This shaft carries the armature of a 1.2 N m DC motor (2.4 N m at starting) at up to 3,030 rpm, with only 0.75 mm of air between core and magnets. From the face where the belt pulley stops, the pulley takes 22.5 mm outward on a 16 mm bore with a 5 mm wide key; inward come a 6203 bearing (17 mm bore) at 7 to 19 mm, a fan (20 mm bore) at 20.5 to 32.5 mm, the laminated core (20 mm) at 58 to 112 mm, a commutator (18 mm) at 146 to 168 mm and a 6202 bearing (15 mm) at 172 to 183 mm. Two loose sleeves insulate the winding from the shaft beside the core: one of 23 mm bore at 33 to 58 mm, and one of 20 mm bore at 112 to 137 mm. Fan, core and commutator are pressed on, and the belt pulls with 160 N up to 17 mm outside the pulley's stop; 2,000 are made a year.

The belt bends the shaft most: 160 N acts 30 mm from the middle of the 6203, which is 4.8 N m and about 10 MPa in the 17 mm seat. Plain C45 is ample, and the diameters follow the bearings and bores.

Everything must go on from one end or the other, so the steps fall away from a 22.8 mm collar in the middle. The fan is pushed against it from the pulley's end, the core from the other, and the commutator stops on a step of its own. The press seats are 0.04 mm over size and knurled, and each begins with a 15° lead-in that starts the piece straight. A 2 mm neck beside the collar lets the core sit flat against it.

The shaft is turned from both ends and ground between its own centres, so that bearings and core share one axis. The key's seat is open at the end.

CAD program (OpenSCAD, mm):

```openscad
// Armature shaft. Pulley end, the seats of the 6203 and the fan, the collar, then the seats of the core, the commutator and the 6202.
// z runs inward from the pulley's end; the face where the pulley stops is at z = -76.

$fn = 96;
eps = 0.01;

SLIP = 0.03;   // off a shaft under a hub
SEAT = 0.01;   // on it under a bearing (k6)
PRESS = 0.04;  // on it in a press fit
BEARING_6202 = [15, 35, 11];
BEARING_6203 = [17, 40, 12];
WAVE_T = 1;  // fitted height of the wave washers
LAND_Y = 76;
PULLEY_Y = -LAND_Y;
MOTOR_PULLEY_L = 22.5;
KEY = [5, 3];  // DIN 6885, for the 16 mm end: width, depth in shaft
KEY_Y = -86;
KEY_L = 16;
SHELL_Y = [-47, 65];
MOTOR_Y = (SHELL_Y[0] + SHELL_Y[1]) / 2;
SHIELD_WALL = 3;
DRIVE_HUB = [50, 25];
REAR_HUB = [45, 46];
CORE_L = 54;
COMM_Y = 70;
COMM_BORE = 18;
FAN_Y = -43.5;
SHAFT_END_D = 16;
SHAFT_D = 20;
SHAFT_Y = [PULLEY_Y - MOTOR_PULLEY_L, 107];
SHAFT_CENTRE = 3.5;
CORE_Y = [MOTOR_Y - CORE_L / 2, MOTOR_Y + CORE_L / 2];
// fan and core stop on the collar; a neck lies at each end of the core's seat
COLLAR_D = 22.8;
NECK_D = SHAFT_D - 0.6;
NECK_L = 2;
SEAT_LEAD = [0.3, 15];  // depth and angle of the lead-in of each press seat
DRIVE_BEARING_Y = SHELL_Y[0] - DRIVE_HUB[1] + SHIELD_WALL;
REAR_BEARING_Y = SHELL_Y[1] + REAR_HUB[1] - SHIELD_WALL - WAVE_T - BEARING_6202[2];
SHAFT_SEATS = [  // diameter and end
    [SHAFT_END_D - SLIP, PULLEY_Y],
    [BEARING_6203[0] + SEAT, DRIVE_BEARING_Y + BEARING_6203[2]],
    [SHAFT_D + PRESS, FAN_Y],
    [COLLAR_D, CORE_Y[0]],
    [NECK_D, CORE_Y[0] + NECK_L],
    [SHAFT_D + PRESS, CORE_Y[1]],
    [NECK_D, COMM_Y],
    [COMM_BORE + PRESS, REAR_BEARING_Y],
    [BEARING_6202[0] + SEAT, SHAFT_Y[1]]
];
SEAT_LEAD_L = SEAT_LEAD[0] / tan(SEAT_LEAD[1]);

// The half section of a shaft: each step is [diameter, where it ends]; both ends have a lead-in.
module stepped(start, steps, lead) {
    n = len(steps);
    first = steps[0][0] / 2;
    last = steps[n - 1][0] / 2;
    z = steps[n - 1][1];
    shoulders = [for (i = [0 : n - 2], j = [i, i + 1]) [steps[j][0] / 2, steps[i][1]]];
    polygon(concat(
        [[0, start], [first - lead, start], [first, start + lead]],
        shoulders,
        [[last, z - lead], [last - lead, z], [0, z]]
    ));
}

// The ring to cut off a press seat of diameter d for its lead-in, from the mouth along way (1 up, -1 down).
module seat_lead(d, mouth, way) {
    seat = (d + PRESS) / 2;
    over = eps * tan(SEAT_LEAD[1]);
    rotate_extrude()
        polygon([
            [seat - SEAT_LEAD[0] - over, mouth - way * eps],
            [seat + over, mouth - way * eps],
            [seat + over, mouth + way * (SEAT_LEAD_L + eps)]
        ]);
}

// A 60 degree lathe centre, down from z = 0.
module centre_hole(mouth) {
    depth = mouth / 2 / tan(30);
    translate([0, 0, -depth])
        cylinder(h = depth + eps, r1 = 0, r2 = mouth / 2 + eps * tan(30));
}

// The DIN 6885 seat in a shaft's pulley end, on its +x side and open at the end.
module keyseat(d) {
    width = KEY[0];
    depth = KEY[1];
    translate([d / 2 - depth, 0, KEY_Y - KEY_L / 2])
        rotate([90, 0, 90])
            linear_extrude(depth + eps)
                hull()
                    for (side = [-1, 1])
                        translate([0, side * (KEY_L - width / 2)])
                            circle(d = width);
}

// The straight knurls under fan, core and commutator are drawn smooth
difference() {
    rotate_extrude()
        stepped(SHAFT_Y[0], SHAFT_SEATS, lead = 1);
    // Lead-ins for the fan, which comes from the pulley end, and for core and commutator, which come from the other
    seat_lead(SHAFT_D, DRIVE_BEARING_Y + BEARING_6203[2], 1);
    seat_lead(SHAFT_D, CORE_Y[1], -1);
    seat_lead(COMM_BORE, REAR_BEARING_Y, -1);
    keyseat(SHAFT_END_D);
    translate([0, 0, SHAFT_Y[0]])
        rotate([0, 180, 0])
            centre_hole(SHAFT_CENTRE);
    translate([0, 0, SHAFT_Y[1]])
        centre_hole(SHAFT_CENTRE);
}
```
